The upward travel of a robot's Ø16 shaft ends when this ring on the shaft meets a urethane washer, 17 mm inside and 24 mm outside, fixed in the housing above. The shaft has two round dimples, 3.2 mm across and 1 mm deep, 90° apart at one height, to locate the ring; the tool flange's hub ends 9 mm below that height, and a 6 mm setting pin, parallel to the shaft at 20 mm from its axis, must pass by. The drive can push the ring against the washer with 440 N, it works in the open just above the tool, and 500 a year are needed.

Two M3 set screws in the dimples carry the load in shear, 220 N each. On a thread core of about 4.5 mm² that is 49 MPa, so no clamp is needed and the ring can stay small.

Its diameter comes from the screws. The dimples' floors lie 7 mm from the axis, and a 4 mm long set screw standing on one ends at 11 mm. With an outside of Ø22 it is flush, and nothing sticks out to catch a sleeve. The setting pin's near side is at 17 mm, well clear.

The height is 6 mm, which leaves 1.5 mm of steel above and below each thread. The bore of 16.05 mm slides on by hand. The upper face meets the washer between Ø17 and Ø21, about 119 mm², at 3.7 MPa.

The ring is turned from C45 bar, chamfered at all edges, tapped and painted.

CAD program (CadQuery, mm):

```python
"""Stop ring."""

import cadquery as cq

LEAD_IN = 0.5
SHAFT = 16
STOP_RING = 22
STOP_RING_HEIGHT = 6

bore = SHAFT + 0.05
ring = (
    cq.Workplane("XY")
    .circle(STOP_RING / 2)
    .circle(bore / 2)
    .extrude(STOP_RING_HEIGHT)
    .edges("%CIRCLE")
    .chamfer(LEAD_IN)
)

# radial screw holes, towards +x and -y
for plane in ("YZ", "XZ"):
    screw = (
        cq.Workplane(plane, origin=(0, 0, STOP_RING_HEIGHT / 2))
        .circle(3 / 2)
        .extrude(STOP_RING)
    )
    ring = ring.cut(screw)

result = ring
```
